- Job: seal the piston of a hand-pumped jack, so that it holds 20 t without sinking.
- Space: a ring between a 40 mm piston stem and a 56 mm honed bore, 7.5 mm high. Pressure comes from below.
- Above it lies a flat acetal ring that closes the gap to the bore. Below it is a guide ring with oil grooves.
- Pressure: 80 MPa at the rated load, 95.5 MPa when the overload valve opens; almost none when the empty ram is pushed down.
- Motion: 135 mm of slow travel. At its top end the seal's lower edge passes a 1 mm port in the bore.
- Medium: mineral oil, ISO VG 32, −20 to 50 °C.
- 50,000 a year.

The seal must be tight both at 80 MPa and at almost nothing, so I let the pressure do the work. It is a cup with two lips pointing down into the oil. Each stands 0.6 mm proud of its wall when free, which seals at low pressure; load then spreads them harder.

Polyurethane of 93 Shore A resists being squeezed into gaps and nicked by the port. The back is 3 mm of solid material against the acetal ring. The whole cup is 7 mm high, which leaves 0.5 mm free in its space.

The groove between the lips is 4 mm deep, with 1 mm radii at its root where the lips flex. The lips end in flats 1.6 mm wide. The injection mould parts there, so any flash stays off the sealing edges, which lie 1 mm further up. The gate is on the back.

The model, in CadQuery:

```python
"""Cup seal. Drawn free, with its lips toward the pressure"""

import cadquery as cq

BORE = 56
PISTON_STEM = 40
CUP_H = 7
CUP_LIP = 0.6
LIP_Z = 1

inner, outer = PISTON_STEM / 2, BORE / 2
middle = (inner + outer) / 2
section = (
    cq.Sketch()
    .polygon([
        (inner, CUP_H), (inner, 4), (inner - CUP_LIP, LIP_Z), (inner + 0.2, 0), (inner + 1.8, 0), (middle - 1.2, 4),
        (middle + 1.2, 4), (outer - 1.8, 0), (outer - 0.2, 0), (outer + CUP_LIP, LIP_Z), (outer, 4), (outer, CUP_H),
        (inner, CUP_H),
    ])
    .vertices(cq.selectors.BoxSelector((middle - 2, 3, -1), (middle + 2, 5, 1)))
    .fillet(1)
)
cup = cq.Workplane("XZ").placeSketch(section).revolve(360, (0, 0, 0), (0, 1, 0))

result = cup
```
